Each leg of a toy robot turns on one of these. Distances are measured outward from the robot's middle plane along the hip axis.

- The pelvis closes round the part from front and rear. It has a web from 0.9 to 2.1 mm with a 12.7 mm bore, and a side wall from 8.9 to 10.8 mm with a 9.3 mm bore.
- An O-ring, 9 × 2 mm, lies inside the side wall. It must be slack while the pelvis closes and squeezed to 1.5 mm afterwards.
- Shelves level with the axis, front and rear, start 6.35 mm from it. They stop the leg after 120° of travel.
- The leg bears on the wall at 10.8 mm. Its socket ends at 23 mm and will follow this part. A 2 × 10 mm thread-forming screw enters from outside, its tip reaching 16 mm.
- The opposite hip has the same part; stay off the middle plane.
- Load: 25 N at the sole, 58 mm below, any direction.
- 60,000 a year.

The ring has to be slack first and tight later, so the post must slide. It starts 0.7 mm from the middle plane and can sit 0.6 mm further in while the pelvis closes. The screw then draws it out until its end meets the socket's floor at 23 mm, and its shoulder at 7.4 mm squeezes the ring to 1.5 mm.

A 12.4 mm barrel runs in the web and a 9 mm journal in the wall. A sideways push at the sole makes 1,450 N mm, which at the hexagon's root, 43 mm³, is 34 MPa. Acetal takes that and runs well in the pelvis.

The stop lug is 60° wide, which leaves 120° between the two shelves. It is split into two teeth to avoid a thick lump. One tooth takes about 200 N on 7.4 mm², or 27 MPa.

A 7.4 mm hexagon turns the leg. One corner is cut off, so the leg goes on one way only. The post is injection moulded along its axis and cored from the inner end.

The part in CadQuery (millimetres):

```python
"""Hip post. Origin in the robot's middle plane, Z outward; the stop lug and the hexagon's cut corner point along +X. It is laid in the pelvis with its
ring slack; the hip screw then draws it out until the key bottoms in the leg, and so squeezes the ring."""

import math
import cadquery as cq

HIP_RANGE = (-20, 100)
WALL = 2
DRAFT, RIB_DRAFT, LEAD_IN = 1, 0.6, 0.3
SLIP = 0.05
PILOT_D = 1.7
PILOT_DRAFT = 0.75
KEY_CUT = 0.6  # off one corner of each hexagon, so that it fits one way only
HIP_RING = (9, 2, 1.5)
PELVIS_INSIDE = 8.9
HIP_BARREL_D, HIP_BARREL_END, HIP_JOURNAL_D, HIP_JOURNAL_END, HIP_BORES = 12.4, 0.7, 9, 13.5, (7.6, 4.2)
HIP_KEY_AF, HIP_KEY_END, HIP_LUG_R, HIP_LUG_FROM = 7.4, 23, 8, 2.9
HIP_LUG = 180 - (HIP_RANGE[1] - HIP_RANGE[0])


def tan(degrees):
    return math.tan(math.radians(degrees))


def polar(r, degrees):
    return r * math.cos(math.radians(degrees)), r * math.sin(math.radians(degrees))


def hexagon(across_flats, cut):
    """The corner that points along +X is taken off."""
    r = across_flats / math.sqrt(3)
    return [(r - cut, s * cut * math.sqrt(3)) for s in (-1, 1)] + [polar(r, 60 * k) for k in range(1, 6)]


def turned(profile):
    """Revolves a profile of corners (radius, height) about Z."""
    return cq.Workplane("XZ").polyline(profile).close().revolve(360, (0, 0), (0, 1))


def post(d, tip, root, draft=DRAFT):
    """A boss, or the core of a well: d at its tip, drafted out toward its root."""
    return turned([(0, root), (d / 2 + abs(root - tip) * tan(draft), root), (d / 2, tip), (0, tip)])


def pilot(mouth, bottom):
    """The pilot of a thread-forming screw, with its lead-in."""
    way = math.copysign(1, bottom - mouth)
    return turned([(0, mouth), (PILOT_D / 2 + 0.25, mouth), (PILOT_D / 2, mouth + way * 0.3),
                   (PILOT_D / 2 - abs(bottom - mouth) * tan(PILOT_DRAFT), bottom), (0, bottom)])


def lug_tooth(angle, inner_r, outer_r, turn):
    """A tooth of the stop lug: a sector of that angle whose middle points along turn."""
    start, end = turn - angle / 2, turn + angle / 2
    return (
        cq.Workplane("XY", origin=(0, 0, HIP_LUG_FROM))
        .moveTo(*polar(inner_r, start))
        .lineTo(*polar(outer_r, start))
        .threePointArc(polar(outer_r, turn), polar(outer_r, end))
        .lineTo(*polar(inner_r, end))
        .threePointArc(polar(inner_r, turn), polar(inner_r, start))
        .close()
        .extrude(HIP_SHOULDER - HIP_LUG_FROM)
    )


HIP_SHOULDER = PELVIS_INSIDE - HIP_RING[2]  # the face of a post's barrel, once its screw has drawn it out against the ring

barrel, r = HIP_BARREL_D / 2, HIP_JOURNAL_D / 2
hip = turned([(0, HIP_BARREL_END), (barrel - LEAD_IN, HIP_BARREL_END), (barrel, HIP_BARREL_END + LEAD_IN), (barrel, HIP_LUG_FROM),
              (barrel - SLIP, HIP_SHOULDER), (r + LEAD_IN, HIP_SHOULDER), (r, HIP_SHOULDER + LEAD_IN), (r - SLIP, HIP_JOURNAL_END - LEAD_IN),
              (r - SLIP - LEAD_IN, HIP_JOURNAL_END), (0, HIP_JOURNAL_END)])
for s in (1, -1):
    hip = hip.union(lug_tooth(HIP_LUG / 3, barrel - 1, HIP_LUG_R, s * HIP_LUG / 3))

# The key has its nominal size at the tip and is drafted out toward its root
key_root = HIP_JOURNAL_END - 1
key_length = HIP_KEY_END - key_root
grow = key_length * tan(RIB_DRAFT)
key = (
    cq.Workplane("XY", origin=(0, 0, key_root))
    .polyline(hexagon(HIP_KEY_AF + 2 * grow, KEY_CUT + grow * (2 / math.sqrt(3) - 1)))
    .close()
    .extrude(key_length, taper=RIB_DRAFT)
    .faces(">Z")
    .edges()
    .chamfer(LEAD_IN)
)

result = (
    hip.union(key)
    .cut(post(HIP_BORES[0], HIP_SHOULDER - WALL - 0.4, 0))
    .cut(post(HIP_BORES[1], HIP_JOURNAL_END + 1, 0))
    .cut(pilot(HIP_KEY_END, HIP_JOURNAL_END))
)
```
